A push button's plastic barrel passes through a cabinet panel, and this nut clamps it from behind, tightened by hand.

The barrel has an M24 × 2 thread with a 23.7 mm crest and a 21.5 mm root. Measured from the panel's front face, the thread runs to 26.5 mm behind. The first 1.5 mm is a plain 24 mm neck instead.

Panels are 1 to 13 mm thick, with a 24.5 mm hole. Two 3.3 mm pins, 37.7 mm apart across the axis, reach 3.7 mm behind the front face and so stick out of thin panels; the nut must turn between them. On the thickest panel the whole nut should still be on the thread.

It must not work loose under repeated slaps on the button. Indoors; 200,000 a year, at low cost.

The pins leave 34.4 mm between them, so the flange is 33 mm across. The thickest panel leaves 13.5 mm of thread; a nut 11 mm high fits that and engages over four turns.

PA6 is tough enough for a thread tightened by hand. The blank is moulded with a plain bore, and the thread is then cut on a lathe. That keeps the mould simple at the price of a second operation. The thread has 0.25 mm of radial play on the barrel, which allows for shrinkage.

On a 1 mm panel the barrel's neck just enters the nut, so the bore starts with a 24.6 mm relief, 0.8 mm deep. The cutter also runs out there.

Thirty-six teeth, 0.4 mm high, bite the panel against loosening, if it is softer than they are, as wood is. They lie between radius 13.5 and 16.3 mm, clear of the hole's edge. PA6 can't mark a metal panel: there the nut holds by friction alone, and whether that outlasts the slaps is still to be tried. Six rounded ribs give the fingers a grip.

The model, in CadQuery:

```python
"""Nut. z = 0 is the flange's face, which lies against the panel's back; the teeth rise from it to +z, and the nut runs down to z = -11."""

from math import radians, tan
import cadquery as cq

LEAD_IN = 0.8
PITCH = 2
ROOT_R = 10.75
NUT_H, NUT_R = 11, 14.6
NUT_BORE_R, NUT_MINOR_R = 12.1, 11  # M24 x 2
NUT_FLANGE_R, NUT_FLANGE_T, RIB_R, RIB_W, RIBS = 16.5, 2.4, 15.4, 4.2, 6
TEETH, TOOTH_H, TOOTH_L = 36, 0.4, 2.8
NUT_ROOT_W, NUT_RELIEF = 0.25, 0.8  # the thread runs through from a relief for the barrel's neck; cut, in place of an unscrewing core
NUT_THREAD_Z = -NUT_H - PITCH  # where the groove's helix starts


def helical(section, z):
    """A section (r, z) swept along one turn of the M24 x 2 helix that starts at +x, at height z."""
    helix = cq.Wire.makeHelix(PITCH, PITCH, ROOT_R, center=cq.Vector(0, 0, z))
    return cq.Workplane("XZ", origin=(0, 0, z)).polyline(section).close().sweep(helix, isFrenet=True)


def ridge(crest_r, foot_r, crest_w):
    """The section of a 60 degree thread."""
    foot = crest_w / 2 + abs(foot_r - crest_r) * tan(radians(30))
    return [(crest_r, -crest_w / 2), (foot_r, -foot), (foot_r, foot), (crest_r, crest_w / 2)]


def nut_blank():
    mouth_r = NUT_BORE_R + 0.2

    rib_h = NUT_H - 0.3 - NUT_FLANGE_T
    draft = rib_h * tan(radians(1))
    rib_top = cq.Sketch().rect(RIB_W, RIB_W).vertices().fillet(1.3)
    rib_end = cq.Sketch().rect(RIB_W - 2 * draft, RIB_W - 2 * draft).vertices().fillet(1.3 - draft)
    rib = (
        cq.Workplane("XY", origin=(0, 0, -NUT_FLANGE_T))
        .placeSketch(rib_top, rib_end.moved(cq.Location(cq.Vector(0, 0, -rib_h))))
        .loft()
        .faces("<Z").edges().fillet(1)
    )
    ribs = (
        cq.Workplane("XY")
        .polarArray(RIB_R - RIB_W / 2, 0, 360, RIBS)
        .eachpoint(lambda loc: rib.val().moved(loc))
    )

    tooth = (
        cq.Workplane("YZ")
        .polyline([(-0.7, 0), (0.7, 0), (0.7 - TOOTH_H, TOOTH_H), (TOOTH_H - 0.7, TOOTH_H)])
        .close()
        .extrude(TOOTH_L)
    )
    teeth = (
        cq.Workplane("XY")
        .polarArray(NUT_FLANGE_R - TOOTH_L - 0.2, 0, 360, TEETH)
        .eachpoint(lambda loc: tooth.val().moved(loc))
    )

    bore = (
        cq.Workplane("XZ")
        .polyline([(0, -NUT_H), (mouth_r, -NUT_H), (NUT_MINOR_R, LEAD_IN - NUT_H), (NUT_MINOR_R + 0.08, -NUT_RELIEF - LEAD_IN),
                   (mouth_r, -NUT_RELIEF), (mouth_r + 0.05, 0), (0, 0)])
        .close()
        .revolve(360, (0, 0), (0, 1))
    )

    neck_r = NUT_R - 0.15 * NUT_FLANGE_T / NUT_H  # the cone's radius under the flange
    return (
        cq.Workplane("XZ")
        .polyline([(0, -NUT_H), (NUT_R - 0.15, -NUT_H), (neck_r, -NUT_FLANGE_T),
                   (NUT_FLANGE_R, -NUT_FLANGE_T), (NUT_FLANGE_R, 0), (0, 0)])
        .close()
        .revolve(360, (0, 0), (0, 1))
        .edges("%CIRCLE").edges(cq.selectors.RadiusNthSelector(1)).fillet(0.6)
        .edges("<Z").fillet(1)
        .union(ribs)
        .union(teeth)
        .cut(bore)
    )


groove = helical(ridge(NUT_BORE_R, NUT_MINOR_R - 0.1, NUT_ROOT_W), NUT_THREAD_Z)
grooves = (
    cq.Workplane("XY")
    .pushPoints([(0, 0, turn * PITCH) for turn in range(NUT_H // PITCH + 2)])
    .eachpoint(lambda loc: groove.val().moved(loc))
)

result = nut_blank().cut(grooves)
```
